A rigid calf-and-foot shell holds a walker's leg, and the ankle bones must not rub on its wall. Design the pad between them.

- Datum: the machine's ankle axis, x forward, z up.
- Shell inside: 87 mm wide at x = 0. Its rear wall is a smooth oval, at x = -56 at height 123 and x = -51 at height 175.
- Ankle bones: 75 mm across, about 155 mm up, close to x = 0. A sock is worn.
- Screw bosses on both inner walls start at height 181 and reach 9 mm ahead of and behind x = 0.
- The pad stays in the shell when the foot is pulled out, and can be replaced.
- Indoor use, sweat.
- Four a year.

Between bone and wall there is (87 - 75) / 2 = 6 mm a side. I give half of it to the pad, 3 mm, which leaves 81 mm between the faces and about 3 mm a side for the sock and for getting the foot in.

One piece runs round the heel from side to side, so there is no seam behind the tendon. It reaches 8 mm ahead of the axis to cover the bones. In height it goes from 126 to 178 mm, which takes in the bones with room above and below and ends 3 mm under the screw bosses.

Padded fabric is cut flat and bent into the shell; four a year justify no forming mould. It is glued in, so a worn pad can be peeled out. I draw it 0.05 mm off the wall for the glue.

CAD program (CadQuery, mm):

```python
"""Ankle liner."""

import math
import cadquery as cq

WALL = 3
LINER = 3
CALF_ROWS = [(123, -59, 46.5, 204), (175, -54, 46.5, 204), (228, -54, 47, 204), (282, -62, 51, 204), (335, -72, 55.5, 204), (380, -74, 58, 204), (435, -66, 58.5, 204), (476, -61, 58, 204)]
FOOT_PLAN = [(0.12, 1.01), (0.29, 1.06), (0.46, 1.17), (0.63, 1.25), (0.8, 1.15), (0.94, 0.7)]


def even(rows, count):
    """Rows at even steps, on curves that pass through the given ones and never overshoot them."""
    steps = [math.hypot(b[0] - a[0], max(abs(v - u) for u, v in zip(a[1:], b[1:]))) for a, b in zip(rows, rows[1:])]
    rates = [[(v - u) / h for u, v in zip(a, b)] for a, b, h in zip(rows, rows[1:], steps)]
    slopes = [rates[0], *([2 * p * q / (p + q) if p * q > 0 else 0 for p, q in zip(a, b)] for a, b in zip(rates, rates[1:])), rates[-1]]
    out = []
    for i in range(count):
        s, k = i * sum(steps) / (count - 1), 0
        while k < len(steps) - 1 and s > steps[k]:
            s, k = s - steps[k], k + 1
        t, h = s / steps[k], steps[k]
        out.append([(1 + 2 * t) * (1 - t) ** 2 * a + t * (1 - t) ** 2 * h * p + t * t * (3 - 2 * t) * b + t * t * (t - 1) * h * q for a, b, p, q in zip(rows[k], rows[k + 1], slopes[k], slopes[k + 1])])
    return out


def quarter(depth, width, fullness, steps=4):
    """Points of a quarter oval, from the end of its depth to the end of its width."""
    return [(depth * abs(math.cos(a)) ** (2 / fullness), width * math.sin(a) ** (2 / fullness)) for a in (k * math.pi / 2 / steps for k in range(steps + 1))]


def ring(half, z):
    """A closed curve at height z through the points of its left half."""
    points = [*half, *((x, -y) for x, y in half[-2:0:-1])]
    curve = cq.Edge.makeSpline([cq.Vector(x, y, z) for x, y in points], periodic=True, parameters=list(range(len(points) + 1)))
    return cq.Wire.assembleEdges([curve])


def calf_form(inset):
    rows = [(z, back + inset, half - inset, toe - inset) for z, back, half, toe in CALF_ROWS]
    rings = [ring([(toe, 0), *((toe * f, half * g) for f, g in FOOT_PLAN[::-1]), *quarter(back, half, 2.15)[::-1]], z) for z, back, half, toe in even(rows, 16)]
    return cq.Workplane(obj=cq.Solid.makeLoft(rings))


def block(x, y, z):
    """A box between pairs of limits."""
    return (
        cq.Workplane("XY")
        .box(x[1] - x[0], y[1] - y[0], z[1] - z[0])
        .translate((sum(x) / 2, sum(y) / 2, sum(z) / 2))
    )


def liner(form, x, z):
    return (
        form(WALL + 0.05)
        .intersect(block(x, (-100, 100), z))
        .cut(form(WALL + 0.05 + LINER))
    )


result = liner(calf_form, (-80, 8), (126, 178))
```
